In the arm of a palletizing robot, a motor behind the elbow drives a gear at the wrist, and this long member carries the torque between them: 11 N m steadily and 20 N m at peak, either way round, at up to 4,500 rpm. A keyed steel stub closes each end and takes a flexible coupling; the stubs' shoulders stand 831 mm apart and their outer ends 909 mm, with no bearing between. Another axis's input hub passes 23 mm from the centre line, the front end goes through a 45 mm passage, and we need 800 a year.

Whirling decides this part, not strength. A solid 20 mm bar would carry the torque, but pinned over 909 mm it whirls at about 2,900 rpm, well inside the working range.

A tube of 35 x 2 mm has its material further out. As a plain steel tube over the same length it first whirls near 6,900 rpm. The couplings' give, and the 16 mm that they add to the span, should bring that down to about 6,200, which is still to be tested, against 4,500 in use. At 20 N m it sees only 6 MPa.

The 35 mm outside leaves almost 6 mm to the neighbouring hub and 5 mm all round in the passage. Precision tube in S355 is straight and round enough to start from, and it welds well to the stubs, whose spigots fit its 31 mm bore. So the part is simply sawn to 831 mm, with square ends.

The part in build123d (millimetres):

```python
"""Connecting shaft."""

import math
from typing import NamedTuple
from build123d import *

CENTRE = ((0, 0),)
ADD = Mode.ADD
WAYS = {"+X": (1, 0, 0), "-X": (-1, 0, 0), "+Y": (0, 1, 0), "-Y": (0, -1, 0), "+Z": (0, 0, 1), "-Z": (0, 0, -1)}


def facing(way, x=0, y=0, z=0):
    """The plane through a point that looks one way."""
    return Plane((x, y, z), x_dir=(0, 1, 0) if "X" in way else (1, 0, 0), z_dir=WAYS[way])


def polar(r, angle):
    return r * math.cos(math.radians(angle)), r * math.sin(math.radians(angle))


def circle_of(d, count, start=0):
    return [polar(d / 2, start + 360 * k / count) for k in range(count)]


def revolved(profile, on, at):
    section = Plane.XZ * outline([(p[0] / 2, *p[1:]) for p in dict.fromkeys(profile)])
    solid = Solid.revolve(section, 360, Axis.Z)
    return [on * Pos(*p) * solid for p in at]


def turned(profile, on=Plane.XY, mode=ADD, at=CENTRE):
    """Revolves a closed profile of (diameter, height) about the plane's normal; a third number rounds that corner."""
    add(revolved(profile, on, at), mode=mode, clean=False)


def rod(on, d, z0, z1, mode=ADD, at=CENTRE, bore=0):
    turned([(bore, z0), (d, z0), (d, z1), (bore, z1)], on, mode, at)


def outline(points, r=0):
    """A sketch through corners (x, y), rounded by r or by a corner's own third number."""
    clockwise = sum(a[0] * b[1] - a[1] * b[0] for a, b in zip(points, [*points[1:], points[0]])) < 0
    face = Face(Wire.make_polygon([p[:2] for p in (points[::-1] if clockwise else points)]))
    for p in points:
        if radius := (p[2] if len(p) > 2 else r):
            face = face.fillet_2d(radius, [face.vertices().sort_by_distance((*p[:2], 0))[0]])
    return face


class ORing(NamedTuple):
    """A face seal and its groove (ISO 3601-2, squeezed by a quarter); the plane looks out of the groove."""
    bore: float
    cord: float
    on: Plane

    @property
    def depth(self):
        return 0.75 * self.cord

    def place(self, frame):
        return frame * self.on.location * Pos(0, 0, -self.depth / 2)

    def chips(self):
        inner, outer = self.bore, self.bore + 2.8 * self.cord
        return revolved([(inner, 0), (outer, 0), (outer, -self.depth), (inner, -self.depth)], self.on, CENTRE)


SMALL_PILOT, SMALL_FLANGE, SMALL_BOLTS = 110, 126, circle_of(130, 4, 45)  # IEC 60072 flange FF130
ARM_BACK = -196
ARM_FRONT = 805
KEY_6 = (6, 3.5, 16)


class Motor(NamedTuple):
    flange: float
    flange_t: float
    body: float
    length: float
    pilot: float
    bolts: list
    screw: int
    shaft: float
    shaft_l: float
    key: tuple
    plugs: str  # the way that the swivel sockets look

    @property
    def room(self):
        return self.body - 22

    @property
    def seal(self):
        return ORing(self.pilot + 3, 2, facing("-Z"))

    @property
    def sockets(self):
        """Mouths of the power and the resolver socket."""
        side = self.body / 2 + 22
        spots = {"+Y": [(side, 24, self.length - 100), (side, 24, self.length - 55)], "-Z": [(side, 20, self.length - 64), (side, -20, self.length - 64)],
                 "+Z": [(24, 0, self.length + 20), (-24, 0, self.length + 20)]}
        return [facing(self.plugs, *p) for p in spots[self.plugs]]


SMALL_MOTOR = Motor(SMALL_FLANGE, 11, 116, 227, SMALL_PILOT, SMALL_BOLTS, 8, 20, 30, KEY_6, "-Z")
PINION_TAIL = 30
JAW_HUB_L = 25
JAW_GAP = 16
CONNECTING_TUBE = (35, 2)
STUB_COLLAR = 14
STUB_L = JAW_HUB_L + STUB_COLLAR
CONNECTING_X = (ARM_BACK + SMALL_MOTOR.shaft_l + JAW_GAP + STUB_L, ARM_FRONT - PINION_TAIL - JAW_GAP - STUB_L)
CONNECTING_L = CONNECTING_X[1] - CONNECTING_X[0]

d, wall = CONNECTING_TUBE
with BuildPart() as shaft:
    rod(Plane.XY, d, 0, CONNECTING_L, bore=d - 2 * wall)

result = shaft.part
```
